One bolt of a foam side block sits higher than the frame plate it should screw into. Give it something to hold on to.

Datum: the top of the plate, at its outer edge. The plate is 20 mm titanium grade 2. The M10 bolt comes in level from outside, 38 above the plate, and pulls outward with about 1,250 N. The block's inner face is flush with the plate's edge, so nothing may stand out past it. Inward there is 60 free before the foot of another block, and upward 86.

Sea water at 2,000 m. Eight a year.

A plain block sawn from flat bar, welded upright on the plate, is enough. It has to be titanium grade 2 to weld to it.

The bolt pulls 38 above the weld, so the moment is 1,250 × 38 = 47.5 N m. I lay the long side of the section along the pull: 20 wide and 50 deep gives 8,300 mm³ and 5.7 MPa at the foot. Turned the other way it would see two and a half times that. The 50 also stays 10 short of the neighbouring foot.

The thread is M10, 23 deep and blind. A width of 20 and a height of 48 leave 5 of metal beside and above it. The hole is tapped after welding, so it sits where the block's bolt arrives and not where the weld pulled it.

The part in CadQuery (millimetres):

```python
"""Stern lug."""

import cadquery as cq

RAIL_Z = 94
LUG_Z = 142
PLATE = 20
RAIL_TOP = RAIL_Z + PLATE / 2
LUG = (50, LUG_Z + PLATE / 2 - RAIL_TOP)
PITCH = {10: 1.5}
TAP_DRILL = {10: 8.5}


def tapped_hole(at, m, thread):
    """A blind tapped hole along -Y, ending in the drill's point."""
    d = TAP_DRILL[m]
    depth = thread + 3 * PITCH[m]
    return (
        cq.Workplane("XY", origin=at)
        .polyline([
            (0, 0),
            (m / 2, 0),
            (m / 2, -thread),
            (d / 2, -thread),
            (d / 2, -depth),
            (0, -depth - 0.3 * d),
        ])
        .close()
        .revolve(360, (0, 0, 0), (0, 1, 0))
    )


def make_stern_lug():
    lug = cq.Workplane("XY").box(PLATE, LUG[0], LUG[1], centered=(True, False, False)).translate((0, -LUG[0], 0))
    return lug.cut(tapped_hole((0, 0, LUG_Z - RAIL_TOP), 10, 23))


result = make_stern_lug()
```
